Behind this clear window are three LEDs and a measuring laser, in the right side of a camera drum of 20 mm radius. Datum: swivel axis, x forward, y to the left, z up.

- Drum: seat at x 7.1; nose flank at y −8.5; height z −12.3 to 10.
- Lamp room: y −9.65 to −17.25, z ±6.9. A 1 mm O-ring lies round it, in a bed 1.15 mm wide and 0.78 deep. LED tops are at x 5.9.
- Laser: 3.3 mm, at y −15, z 0, ending at x 7.4. A guard ring of 3.4 mm bore and 0.5 mm length goes round its beam outside.
- Steel legs hold the window at x 13, above z 5.95 and below z −8.25; they lie outside 18.56 mm radius.

Sewage and grit, up to 10 bar. 300 a year and spares.

The window must be clear, tough and cheap to renew. It is milled from acrylic and polished; 300 a year would not repay a mould.

It lands on steel above, below and outside the O-ring's bed; beside the nose, where there is no land, a rib about 10 mm thick stiffens it. A boss 0.7 mm high stands inside the ring and keeps water from pushing it inward. The boss ends 0.5 mm above the LEDs, so they never carry the window.

In front of the lamps the outside is cut back to a flat at x 9.3, square to the light. This leaves 2.9 mm of acrylic at the boss. The laser's tip needs a 3.7 mm pocket, which leaves 1.7 mm at its edge and is the weak spot. If the whole 9.9 x 16.1 mm pane were that thin, it would see 0.52 x 1 x (9.9/1.7)² = 18 MPa at 10 bar. That needs a pressure test.

A 3.36 mm spigot on the flat centres the guard ring. Ledges above and below give the steel legs 0.02 mm of play.

The part in OpenSCAD (millimetres):

```openscad
// Right window.

$fn = 96;
eps = 0.01;

BODY_R = 30;
GLUE_PLAY = 0.04;
DRUM_R = 20;
DRUM_BOTTOM = -12.3;
DRUM_TOP = 10;
DRUM_MID = (DRUM_TOP + DRUM_BOTTOM) / 2;
FRONT_TOP = DRUM_TOP - 0.05;
FACE_X = 18.3;
NOSE_X = 16.5;
NOSE_Y = 8.5;
LEG_X = 13;
LEG_GAP = 14.2;
LEG_R = norm([NOSE_X, NOSE_Y]);
WINDOW_X = 7.1;
WINDOW_FLOOR = 9.3;
WINDOW_STEP_Y = 11.2;
BOSS_X = WINDOW_X - 0.7;
LEG_PLAY = 0.02;
LASER_Y = 15;
LASER_FRONT = 9.8;
COLLAR_BORE = 3.4;
BEAM_D = COLLAR_BORE - GLUE_PLAY;  // each collar sits on a spigot of its window and seals nothing
LED_ROOM = [9.65, 17.25, 6.9];
LASER_ROOM = [3.7, 7.6];
ROOM_R = 1.6;  // corners of the LED room and of the recess


module rectangle(a, b) {
    translate(a) square(b - a);
}

module rounded(r) {
    offset(r = r) offset(delta = -r) children();
}

// Extrudes a sketch of y and z along x.
module across(x, length) {
    translate([x, 0, 0]) rotate([90, 0, 90]) linear_extrude(length) children();
}

module led_room() {
    rounded(ROOM_R)
        rectangle([LED_ROOM[0], -LED_ROOM[2]], [LED_ROOM[1], LED_ROOM[2]]);
}

module window_plan() {
    intersection() {
        circle(DRUM_R, $fn = 360);
        rectangle([WINDOW_X, NOSE_Y + 0.05], [FACE_X - 0.6, BODY_R]);
    }
}

// Stands inside the O-ring, and keeps the water from pushing it in.
module window_boss() {
    offset(delta = -0.05) led_room();
}

// What the front plate's legs take out of a window, at its top and bottom.
module leg_bed() {
    rounded(1.1) difference() {
        rectangle([LEG_X - LEG_PLAY, 5], [BODY_R, BODY_R]);
        intersection() {
            circle(LEG_R - LEG_PLAY, $fn = 360);
            rectangle([0, 0], [NOSE_X - 0.5, BODY_R]);
        }
    }
}

WINDOW_BAND = LEG_GAP - 0.6;

// Gives the lamps and the laser a face that is square to their light.
module window_recess() {
    translate([0, DRUM_MID]) rounded(ROOM_R)
        rectangle([WINDOW_STEP_Y, -WINDOW_BAND / 2], [BODY_R, WINDOW_BAND / 2]);
}

module leg_cuts() {
    translate([0, 0, DRUM_MID + WINDOW_BAND / 2]) linear_extrude(DRUM_R) leg_bed();
    translate([0, 0, DRUM_MID - WINDOW_BAND / 2 - DRUM_R]) linear_extrude(DRUM_R) leg_bed();

    // beyond the recess's rounded corners, the two beds and the recess are one opening
    translate([0, 0, DRUM_MID - DRUM_R]) linear_extrude(2 * DRUM_R) intersection() {
        leg_bed();
        rectangle([0, WINDOW_STEP_Y + ROOM_R - eps], [BODY_R + 1, BODY_R + 1]);
    }
}

module left_window() {
    difference() {
        union() {
            difference() {
                translate([0, 0, DRUM_BOTTOM])
                    linear_extrude(FRONT_TOP - DRUM_BOTTOM) window_plan();
                leg_cuts();
                across(WINDOW_FLOOR, DRUM_R) window_recess();
            }
            across(BOSS_X, WINDOW_X - BOSS_X + eps) window_boss();
            across(WINDOW_FLOOR - eps, LASER_FRONT - WINDOW_FLOOR + eps)
                translate([LASER_Y, 0]) circle(d = BEAM_D);
        }
        across(BOSS_X - eps, LASER_ROOM[1] - BOSS_X + eps)
            translate([LASER_Y, 0]) circle(d = LASER_ROOM[0]);
    }
}


mirror([0, 1, 0]) left_window();
```
